- Two of these hold up the front of a robot's deck, which carries an operator's post and laser scanners; 400 a year.
- Below: a 4 mm steel housing top with a 6.6 mm hole, reached by a screw from underneath.
- Above: the deck, 4 mm steel, its underside 120 mm higher, countersunk for an M5 screw whose head must lie flush.
- Between them, 61 to 64 mm up, the body's plastic roof has a 22 mm hole round the post.
- When someone pushes the operator's post with 300 N, each deck support here sees about 220 N of pull and 75 N sideways at its top.
- Indoor use, behind covers, over floors that are often washed.

Round bright bar of 20 mm, faced to 120 mm, fits the roof's 22 mm hole with 1 mm to spare all round. Mild steel is enough, and zinc plating keeps it from rusting.

The side load speaks for a thick post. 75 N at 120 mm is 9 N m at the foot. The post resists it by bearing on its rim, 9.5 mm from the screw, so the screw sees 950 N plus the 220 N pull. On an M6 that is 1,170 / 20.1 = 58 MPa. A thinner post would shorten that lever and load the screw more.

The lower end is tapped M6, 14 mm deep. The upper end is tapped M5, 15 mm deep, to suit the deck's countersink. Both ends have a 0.5 mm chamfer. The only operations are facing, chamfering, drilling and tapping.

The model, in CadQuery:

```python
"""Short post."""

import cadquery as cq

PITCH = {3: 0.5, 4: 0.7, 5: 0.8, 6: 1, 8: 1.25}
FRAME_T = 4
HOUSE_TOP = 115
POST_D = 20
DECK_TOP = 239
DECK_UNDER = DECK_TOP - FRAME_T


def tapped(body, end, size, depth):
    """A blind thread, with its tap drill three pitches deeper."""
    body = body.faces(end).workplane(origin=(0, 0, 0)).hole(size, depth)
    return body.faces(end).workplane(origin=(0, 0, 0)).hole(
        size - PITCH[size], depth + 3 * PITCH[size]
    )


def bar(d, length, edge=0.5):
    """A plain round piece with both ends chamfered."""
    return cq.Workplane("XY").circle(d / 2).extrude(length).faces("<Z or >Z").edges().chamfer(edge)


SHORT_POST_L = DECK_UNDER - HOUSE_TOP
length = SHORT_POST_L

piece = bar(POST_D, length)
piece = tapped(piece, "<Z", 6, 14)
piece = tapped(piece, ">Z", 5, 15)

result = piece
```
